- Closes the gear case in a toy's foot and locates the case in the foot's shell.
- Datum: x, y in side view; z from the outside of the case's floor, in mm.
- Case: rim at z = 13.5, floor 1.6. Walls 1.6 at the floor and, with 1° of draft inside and out, 1.16 at the rim. Rooms, at the floor: 8 across at the motor (−6, 19.5), 17.5 round each pin, 15.5 round the axle, 5.8 at the screws.
- Tapping screws 2.3 × 8 come through the floor at (8.3, 15) and (25.7, 36).
- Steel pins, 2 mm: (2.0, 26.2), (12.9, 28.2), (22.5, 22.9), ending at z = 12.6, 14.2, 15.4. Their gears end at z = 8.2, 10.7, 13.2.
- A turning 2 mm axle passes at (24, 13).
- Shell: seat 10.1 across at (−6, 19.5), z = 15.35 to 17.35; hole 3.05 across at (19, 32.5), z = 16.15 to 18.95.
- Loads: 8 N on the last pin; 0.036 N m turning the case.
- Greased gears; 120,000 a year.

One ABS moulding can close the case, steady three pins and locate the drive. The plate is 1.6 mm thick and drawn 0.2 mm inside the case's outline at the floor. The case's draft takes 0.24 mm a side off that outline by the rim, so there the plate overhangs by 0.04 mm.

A 4.3 mm post reaches down to each gear and stops 0.15 mm short, which sets the end play. Blind 2.06 mm holes in the posts take the pin ends and shut them in. The last pin stands highest, so a boss raises the plate by 1.1 mm over it.

Two 5.3 mm screw posts run down to the case's floor. They enter first and guide the lid over the pins. Their pilot holes are cored from both ends, which keeps each core pin short.

Outside, a hollow 10 mm spigot sits in the shell's seat with 0.15 mm of end clearance. A 3 mm peg 28 mm away stops the case from turning: 36 N mm / 28 mm is only 1.3 N.

The model, in build123d:

```python
"""Foot gear lid."""

import math
from collections import namedtuple
from build123d import *

WALL = 2.0
DRAFT = 1.0
PIN_PLAY = 0.15
LEAD = 0.3
Screw = namedtuple("Screw", "d length head head_height pilot clear boss well floor")
LARGE, SMALL = Screw(2.6, 8, 4.9, 2.16, 2.1, 2.9, 5.6, 5.6, 2.0), Screw(2.3, 6, 4.4, 1.91, 1.8, 2.6, 5.0, 5.0, 1.4)
FOOT_HALF = 26.0
REAR_WHEEL = (24, 13)
AXLE = 2.0
MODULE = 0.5
PINION_TEETH = 10
CLUSTER_TEETH = (32, 12)
WHEEL_TEETH = 28
CLUSTER_HEIGHT = 5.0
GEAR_STEP = 2.5
FIRST_LEVEL = 3.2
CASE_WALL = 1.6
PIN_BOSS = 1.1
MOTOR_CAN = 25.0
MOTOR_BOSS = 2.3
MOTOR_BOSS_D = 10.0
MOTOR_TAIL = 1.3
MOTOR_FLOAT = 0.3
FOOT_MOTOR, FOOT_TRAIN, FOOT_CASE_SCREWS = (-6, 19.5), (40, 10), ((8.3, 15), (25.7, 36))
FOOT_PEG, FOOT_PEG_D = (19, 32.5), 3.0  # keeps the gear case from turning
CUT = Mode.SUBTRACT


def tan(degrees):
    return math.tan(math.radians(degrees))


def polar(at, radius, degrees):
    return (at[0] + radius * math.cos(math.radians(degrees)), at[1] + radius * math.sin(math.radians(degrees)))


def bearing(a, b):
    return math.degrees(math.atan2(b[1] - a[1], b[0] - a[0]))


class Post(BasePartObject):
    """A round post of diameter d at z0 that narrows toward z1 by the draft."""

    def __init__(self, d, z0, z1, draft=0.0, mode=Mode.ADD):
        plane, height = Plane((0, 0, z0), x_dir=(1, 0, 0), z_dir=(0, 0, z1 - z0)), abs(z1 - z0)
        super().__init__(Solid.make_cone(d / 2, d / 2 - height * tan(draft), height, plane) if draft else Solid.make_cylinder(d / 2, height, plane), mode=mode)


class Pilot(Post):
    """The cored hole for a tapping screw, from its mouth at z0."""

    def __init__(self, screw, z0, z1, mode=CUT):
        super().__init__(screw.pilot + 0.1, z0, z1, 0.7, mode)


def lead_in(d, z, way, size=LEAD, mode=CUT):
    """Chamfers the mouth, at z, of a hole that runs up (1) or down (-1) from there."""
    Post(d + 2 * size + 0.2, z - way * 0.1, z + way * (size + 0.1), 45, mode=mode)


def spigot(d, z0, z1, draft=0.0, size=LEAD, slope=45):
    """A post that ends at z1 in a lead-in."""
    neck_z = z1 - math.copysign(size, z1 - z0)
    with BuildPart() as pin:
        Post(d, z0, neck_z, draft)
        Post(d - 2 * abs(neck_z - z0) * tan(draft), neck_z, z1, slope)
    add(pin.part)


MOTOR_SEAT = FOOT_HALF - WALL - MOTOR_TAIL - 0.3  # the shoulder for the motor's boss; its shaft runs free behind it
FOOT_CASE_Z = MOTOR_CAN + MOTOR_BOSS + MOTOR_FLOAT / 2 - MOTOR_SEAT


def centres(*teeth):
    return MODULE * sum(teeth) / 2


def foot_train():
    """The shafts of a foot's gear case from the motor to the wheel."""
    first = polar(FOOT_MOTOR, centres(PINION_TEETH, CLUSTER_TEETH[0]), FOOT_TRAIN[0])
    second = polar(first, step := centres(*CLUSTER_TEETH), FOOT_TRAIN[1])
    span, last = math.dist(second, REAR_WHEEL), centres(CLUSTER_TEETH[1], WHEEL_TEETH)
    return FOOT_MOTOR, first, second, polar(second, step, bearing(second, REAR_WHEEL) + math.degrees(math.acos((step ** 2 + span ** 2 - last ** 2) / (2 * step * span)))), REAR_WHEEL


Train = namedtuple("Train", "shafts teeth screws pin")
FOOT_GEARS = Train(foot_train(), WHEEL_TEETH, FOOT_CASE_SCREWS, 12)


def level(stage):
    return FIRST_LEVEL + GEAR_STEP * stage


def lid_level(train):
    return level(len(train.shafts) - 3) + CLUSTER_HEIGHT + 0.3


def pin_floor(train, stage):
    """A gear pin is pressed into the case down to this level. It stands out as equally on both sides of its gear as case and lid allow, and a blind hole of the lid shuts it in; the last one's lies in a boss."""
    roof = lid_level(train) + CASE_WALL - 0.8 + (PIN_BOSS if stage == len(train.shafts) - 3 else 0)
    return max(0.6, min(level(stage) + (CLUSTER_HEIGHT - train.pin) / 2, roof - train.pin))


def case_rooms(train):
    """(centre, diameter) of the rooms of a gear case."""
    sizes = [8.0, *[MODULE * (CLUSTER_TEETH[0] + 3)] * (len(train.shafts) - 2), MODULE * (train.teeth + 3)]
    return [*zip(train.shafts, sizes), *((at, SMALL.boss + 0.8) for at in train.screws)]


def case_outline(train, grow):
    with BuildSketch() as outline:
        for at, d in case_rooms(train):
            with Locations(at):
                Circle(d / 2 + grow)
    return Face(outline.face().outer_wire())


def gear_lid(train, output):
    """The lid of a gear case, with a post over each cluster gear and the bosses of the two screws."""
    height = lid_level(train)
    with BuildPart() as lid:
        extrude(case_outline(train, CASE_WALL - 0.2).moved(Pos(Z=height)), CASE_WALL, dir=(0, 0, 1))
        for stage, at in enumerate(train.shafts[1:-1]):
            with Locations(at):
                Post(4.3, height, level(stage) + CLUSTER_HEIGHT + 0.15, DRAFT)
                end, mouth = pin_floor(train, stage) + train.pin + 0.1, level(stage) + CLUSTER_HEIGHT + 0.15
                if at == train.shafts[-2]:
                    Post(4.3, height + CASE_WALL - 0.5, height + CASE_WALL + PIN_BOSS, DRAFT)
                Post(AXLE + 0.06, end, mouth - 0.1, mode=CUT)
                lead_in(AXLE + 0.06, mouth, 1)
        with Locations(*train.screws):
            spigot(SMALL.boss + 0.3, height, CASE_WALL, DRAFT, 0.5)  # they enter the case first and guide the lid
            Pilot(SMALL, CASE_WALL - 0.1, height / 2 + CASE_WALL)
            Pilot(SMALL, height + CASE_WALL + 0.1, height / 2 + CASE_WALL)
        with Locations(train.shafts[-1]):
            Post(output, 0, height + 3, mode=CUT)
            lead_in(output, height, 1)
    return lid.part


def tapping_screw(screw):
    with BuildPart() as part:
        with BuildSketch(Plane.XZ):
            Polygon((0, -screw.length), (0.25, -screw.length), (screw.d / 2, 0.8 * screw.d - screw.length), (screw.d / 2, 0), (screw.head / 2, 0),
                    (screw.head / 2, 0.58 * screw.head_height), (screw.head / 3, screw.head_height), (0, screw.head_height), align=None)
        revolve(axis=Axis.Z)
    return part.part


def make_screw():
    return tapping_screw(LARGE)


screw = make_screw()

face, end = lid_level(FOOT_GEARS) + CASE_WALL, MOTOR_SEAT - FOOT_CASE_Z - MOTOR_FLOAT / 2
with BuildPart() as lid:
    add(gear_lid(FOOT_GEARS, AXLE + PIN_PLAY))
    with Locations(FOOT_MOTOR):
        spigot(MOTOR_BOSS_D, face - 0.5, end, DRAFT)
        Post(MOTOR_BOSS_D - 3.4, face, end + 1, -DRAFT, mode=CUT)
    with Locations(FOOT_PEG):
        spigot(FOOT_PEG_D, face - 0.5, end + MOTOR_TAIL, DRAFT)

result = lid.part
```
